A rocking pallet limits the speed of a small clockwork motor. This wheel kicks the pallet and is driven by the train. Positions are along its own axis from the motor's middle, in mm.

1. Shaft: 1.0 diameter, with a 1.8 collar from −5.5 to −4.9. The wheel is pressed on from the plus side. Frame plates face it at −5.6 and +5.6.
2. Driver: 36 teeth, module 0.4, shift −0.35, 8.8 away, from 3.6 to 5.0. This wheel turns 4.5 times as fast, up to 9 turns a second.
3. Pallet: from 1.9 to 3.1, on a shaft 7.4 away. Its two round noses, radius 0.5, are centred 4.8 from this axis, 46 degrees either side of the line between the shafts. It should rock to and fro about 50 times a second, with one kick each way.
4. The main wheel, from 0.6 to 1.4, comes within 4.1 of the axis; another pinion, from 0.2 to 3.6, within 6.3.
5. Torque: at most 1.4 N mm. Yearly: 30,000.

Star and pinion are moulded as one piece in acetal, which takes the knocking quietly and needs no joint between them. The pinion follows from the ratio: 36 / 4.5 = 8 teeth.

For the star, six teeth at 9 turns a second rock the pallet to and fro 54 times a second. Each tooth kicks both noses in turn, which makes 108 kicks. The noses stand 92 degrees apart, about one and a half teeth, so one is pushed out as the other drops in. Rounded by 0.3 mm, the tips reach 4.9 mm from the axis. The noses come in to 4.3 mm, so they overlap by 0.6 mm. The star is 1.5 mm thick, from 1.75 to 3.25; that covers the pallet on both sides and passes the main wheel by 0.35 mm.

A hub of 3.8 mm diameter runs back to the shaft's collar and sets the wheel's place. The bore is tight only under the star and drafted clear elsewhere. The pinion's end stops 0.1 mm short of the plate.

The part in build123d (millimetres):

```python
"""Escape wheel."""

from math import acos, cos, degrees, pi, radians, sin, tan
from build123d import *

FRAME_IN = 5.6
END_PLAY = 0.1
SHAFT_D = 1.5
LEAD_IN = 0.2
SHAFT_COLLAR_L = 0.6
ACETAL_STRAIN, BORE_DRAFT = 0.02, 0.5  # the tight bore's interference, as a share of the shaft's diameter; the draft of the rest, in degrees
MODULE, BACKLASH, SHIFT = 0.4, 0.1, 0.35
ESCAPE_TEETH = 8
STAR_X = (1.75, 3.25)
GEAR_HUB_D = 3.2
HUB_DRAFT = 0.6
ESCAPE_HUB_D = 3.8  # its end stands out round the shaft's collar, and takes the gate there
STAR_TEETH = 6
STAR_D = 10.4
STAR_ROOT_D = 6.1
STAR_R = 0.3
ESCAPE_SHAFT_D = 1.0


def polar(r, angle, about=(0, 0)):
    return about[0] + r * cos(radians(angle)), about[1] + r * sin(radians(angle))


HUB_X = FRAME_IN - END_PLAY
COLLAR_X = SHAFT_COLLAR_L - HUB_X
FRONT = Plane.XZ


def outline(corners):
    """A sketch through corners (x, y) or (x, y, radius)."""
    area = sum(a[0] * b[1] - a[1] * b[0] for a, b in zip(corners, corners[1:] + corners[:1]))
    with BuildSketch() as sketch:
        Polygon(*[c[:2] for c in corners[:: 1 if area > 0 else -1]], align=None)
        for x, y, radius in [c for c in corners if len(c) > 2]:
            fillet(sketch.vertices().sort_by_distance((x, y, 0))[0], radius)
    return sketch.sketch


def pad(sketch, start, end, plane=Plane.XY, mode=Mode.ADD):
    """Extrudes a sketch between two heights above a plane."""
    extrude(plane.offset(start) * sketch, amount=end - start, dir=plane.z_dir, mode=mode)


def spin(corners):
    """Revolves a half section (radius, height) about z."""
    revolve(FRONT * outline(corners), Axis.Z)


def gear(teeth, shift):
    """Involute teeth of 20 degrees, the first on +x."""
    pitch = MODULE * teeth / 2
    base, root, tip = pitch * cos(radians(20)), pitch + MODULE * (shift - 1.3), pitch + MODULE * (shift + (1.0 if shift < 0 else 0.9))
    roll = lambda r: tan(acos(base / r)) - acos(base / r)
    half = lambda r: degrees((pi * MODULE / 2 + 2 * shift * MODULE * tan(radians(20)) - BACKLASH / 2) / (2 * pitch) + roll(pitch) - roll(max(r, base)))
    radii = (root, (root + tip) / 2, tip)
    with BuildSketch() as sketch:
        with BuildLine():
            for k in range(teeth):
                a = 360 * k / teeth
                up, down = ([polar(r, a + way * half(r)) for r in radii] for way in (-1, 1))
                ThreePointArc(*up)
                Line(up[2], down[2])
                ThreePointArc(*down[::-1])
                Line(down[0], polar(root, a + 360 / teeth - half(root)))
        make_face()
    return sketch.sketch


def hub(start, end, d=GEAR_HUB_D):
    """A moulded hub that tapers from start to end."""
    spin([(0, start), (d / 2, start), (d / 2 - abs(end - start) * tan(radians(HUB_DRAFT)), end), (0, end)])


def bore(grip, start, end, d=SHAFT_D):
    """A wheel's bore: tight over the grip, and drafted clear of the shaft from there to both ends."""
    (a, b), r, slope = (grip[0], min(grip[1], end - LEAD_IN)), d / 2 * (1 - ACETAL_STRAIN), tan(radians(BORE_DRAFT))
    mouth = [(d / 2, b + LEAD_IN), (d / 2 + (end - b) * slope, end)] if end > grip[1] else [(r + LEAD_IN, end)]
    section = [(d / 2 + (a - start) * slope, start), (d / 2, a - LEAD_IN), (r, a), (r, b), *mouth]
    revolve(FRONT * outline([(0, start), *section, (0, end)]), Axis.Z, mode=Mode.SUBTRACT)


def star():
    step = 360 / STAR_TEETH
    return outline([c for k in range(STAR_TEETH) for c in ((*polar(STAR_D / 2, k * step), STAR_R), (*polar(STAR_ROOT_D / 2, (k + 0.5) * step), STAR_R))])


with BuildPart() as part:
    pad(star(), *STAR_X)
    pad(gear(ESCAPE_TEETH, SHIFT), STAR_X[1], HUB_X)
    hub(STAR_X[0], COLLAR_X, ESCAPE_HUB_D)
    bore(STAR_X, COLLAR_X, HUB_X, ESCAPE_SHAFT_D)

result = part.part
```
